Two of these stand in each aircraft's hub, at nose and tail. They tie the two decks together and give the canopy something to screw to. We need 200 a year.

Take the lower deck's inner face as zero height and the deck holes' common axis as centre. The upper deck's inner face is at 60 mm. Each deck is 2.5 mm thick, with a 4.5 mm hole on that axis for an M4 x 8 screw. The canopy's skin stands upright outside the part and leans in slightly: its inner face is 7.4 mm from the axis at 17 mm height, and 6.1 mm at 42 mm. An M4 x 12 screw comes in horizontally at each of those heights.

The canopy and its cover weigh about 0.5 kg, so a 3 g landing puts some 7 N on each part. It sees rain and dust.

With 7 N to carry, the threads and the gap to the skin set the size. I use 10 mm square bar in 6061, sawn to 60 mm, so every hole starts on a flat face and one drill jig does them all.

The outer face lies 5 mm from the axis. That leaves 1.1 mm to the skin at the upper screw and 2.4 mm at the lower one, where a thin spacer fits.

The end threads are M4, 9 mm deep below and 7 mm above. An M4 x 8 screw enters 5.5 mm through the deck, so neither bottoms. The two side threads go right through at 17 and 42 mm. The end drillings stop at 11 and 51 mm, so they don't break into them.

The post is tumbled and anodised black against the weather, with the threads masked.

The model, in CadQuery:

```python
"""Canopy post."""

import cadquery as cq

PITCH = {3: 0.5, 4: 0.7, 5: 0.8, 6: 1.0}  # ISO 261 coarse
ARM_Z = 628
ROOT_LOW = -25
ROOT_HIGH = 35
DECK_LOW, DECK_HIGH = ARM_Z + ROOT_LOW, ARM_Z + ROOT_HIGH  # the plates' inner faces
POST_W = 10
POST_SCREW_ZS = (645, 620)


def tapped(post, face, m, depth):
    """A blind tapped hole in the middle of a face, its core drilled three pitches deeper."""
    return post.faces(face).workplane(origin=(0, 0, 0)).cboreHole(m - PITCH[m], m, depth, depth + 3 * PITCH[m])


DECK_GAP = DECK_HIGH - DECK_LOW

post = cq.Workplane("XY").box(POST_W, POST_W, DECK_GAP, centered=(True, True, False))
post = tapped(post, "<Z", 4, 9)
post = tapped(post, ">Z", 4, 7)

screw_holes = (
    cq.Workplane("XZ")
    .pushPoints([(0, z - DECK_LOW) for z in POST_SCREW_ZS])
    .circle(4 / 2)
    .extrude(POST_W / 2, both=True)
)

result = post.cut(screw_holes)
```
